Rotor arms plug into the hub, and two locks, one above and one below, keep each joint shut. Design the lock.

At the joint two lugs meet end to end, one on each half. Each is 18 mm wide, 4 mm high and 15 mm long, measured from the joint plane. Its far end leans 15 degrees toward the joint over the upper 3 mm, so the lug is 14.2 mm long at the top. Each lug has an M4 thread 10 mm from the joint plane.

The lock must pull the halves together with about 3 kN, using 1 N m on a hex key, and come off in the field with no loose small parts beyond its screws. Arms vibrate in flight. We need 480 a year.

A bridge with a tapered hook at each end turns the screws' downward pull into a pull along the arm. At 1 N m an M4 screw gives about 1.25 kN. On a 15 degree flank with some 8 degrees of friction that becomes 1.25 / tan 23° = 2.9 kN.

The hooks reach down 4 mm and match the lugs' slope. They meet the flanks while the roof is still 1 mm above the lugs, so the screws always load the wedge. At 15 degrees against 8 of friction the wedge doesn't hold by itself: only the screws keep the joint shut. Against vibration they are set with medium threadlocker, fresh at each fitting and cured before flight.

The block is 40 mm long and 18 mm wide, with a 7 mm roof. Wedge and screws together bend the roof to about 250 MPa at the 4.5 mm screw holes. 6061 would be close to yielding; 7075-T6 has about twice that strength. A 1 mm radius eases the hook roots.

It is milled, with both flanks finished from one zero so that they share the load.

The model, in CadQuery:

```python
"""Connector lock. A bridge that stands clear of the lugs: at 1 N m on its screws, its tapered hooks draw the halves together with 3 kN."""

import math
import cadquery as cq

CLEAR = {2: 2.4, 3: 3.4, 4: 4.5, 5: 5.5, 6: 6.6}
LUG_W = 18
LUG_LENGTH = 15
LOCK_SCREW_X = 10
LOCK_LENGTH, LOCK_ROOF, LOCK_HOOK = 40, 7, 4
LOCK_TAPER = 15
LOCK_ROOT_R = 1
LOCK_SLOPE = math.tan(math.radians(LOCK_TAPER))
HOOK_FLANK = [(LUG_LENGTH - LOCK_HOOK * LOCK_SLOPE, 0), (LUG_LENGTH, -LOCK_HOOK)]

gap = (
    cq.Workplane("XZ")
    .polyline(HOOK_FLANK[::-1] + [(-x, z) for x, z in HOOK_FLANK])
    .close()
    .extrude(LUG_W / 2, both=True)
)

result = (
    cq.Workplane("XY", origin=(0, 0, -LOCK_HOOK))
    .box(LOCK_LENGTH, LUG_W, LOCK_HOOK + LOCK_ROOF, centered=(True, True, False))
    .edges("|Y and >Z")
    .chamfer(2)
    .cut(gap)
    .edges("|Y")
    .filter(lambda e: abs(e.Center().z) < 0.01)
    .fillet(LOCK_ROOT_R)
    .faces(">Z")
    .workplane(origin=(0, 0, 0))
    .pushPoints([(LOCK_SCREW_X, 0), (-LOCK_SCREW_X, 0)])
    .hole(CLEAR[4])
)
```
